A solar plug's polycarbonate nose has a live socket inside, which can only be fitted through the tip; this part then closes the tip down so that a finger stays off the metal, while a 4 mm pin still passes. Measured inward from the tip, its seat is 6.3 mm across, narrows by 1° a side and ends on a ledge 2 mm deep with a 5.7 mm hole; the socket, 5.4 across, begins at 2.3 and can float by 0.2. It must stay in for good under a finger's push of 10 N, outdoors from -40 to +85 °C, and 200,000 are needed each year.

Polycarbonate like the nose's lets the bush be welded in with ultrasound, which needs no room for a clip in a 2 mm seat. It is injection moulded as a ring with a pointed bead round its inner end, which the horn melts; a plain end gives the weld nowhere to start, and the ring may come loose. The bead is 0.2 mm high and 0.2 wide, and 5.9 mm across at its crest, so that it lands on the ledge. The model shows the ring as moulded; until the bead melts, it stands 0.2 mm proud of the tip.

The outside is 6.2 mm at the tip and follows the seat's 1° taper, which also serves as draft. That is 0.1 mm smaller across than the seat, over its whole height: without this clearance, a ring moulded only 0.02 mm too wide wedges 0.6 mm above the ledge, and the bead can't reach it. The inner end stands on the ledge, which takes the finger's push, and stays 0.3 mm from the socket, more than the socket's float.

The bore is 4.3 mm: 0.15 of clearance all round the pin, and a little over 0.9 mm of wall to the outside. A 0.3 mm chamfer at the outer end opens the mouth to 4.9 and leads in a pin that arrives off centre.

The model, in CadQuery:

```python
"""Finger guard. A bush that narrows the nose once the socket is in, and leads the mating pin.

Heights count from the inner end, which stands on the ledge once the bead has melted, up to the nose's tip at GUARD_L.
"""

from math import radians, tan
import cadquery as cq

EDGE = 0.3
DRAFT = 1
BORE_DRAFT = 0.55
GUARD_D, GUARD_BORE, GUARD_L = 6.3, 4.3, 2  # keeps fingers off the socket
SEAT_PLAY = 0.1  # across, so that the ring reaches the ledge and doesn't wedge in the seat's taper
BEAD_D, BEAD = 5.9, 0.2  # the weld bead's crest, and its height and width


def drafted(length, angle=BORE_DRAFT):
    return length * tan(radians(angle))


# Drawn as moulded, with the bead that the ultrasonic horn melts
outside, bore, crest = (GUARD_D - SEAT_PLAY) / 2, GUARD_BORE / 2, BEAD_D / 2
guard = (
    cq.Workplane("XZ")
    .polyline([
        (bore, 0),
        (crest - BEAD / 2, 0),
        (crest, -BEAD),
        (crest + BEAD / 2, 0),
        (outside - drafted(GUARD_L, DRAFT), 0),
        (outside, GUARD_L),
        (bore + EDGE, GUARD_L),
        (bore, GUARD_L - EDGE),
    ])
    .close()
    .revolve(360, (0, 0, 0), (0, 1, 0))
)

result = guard
```
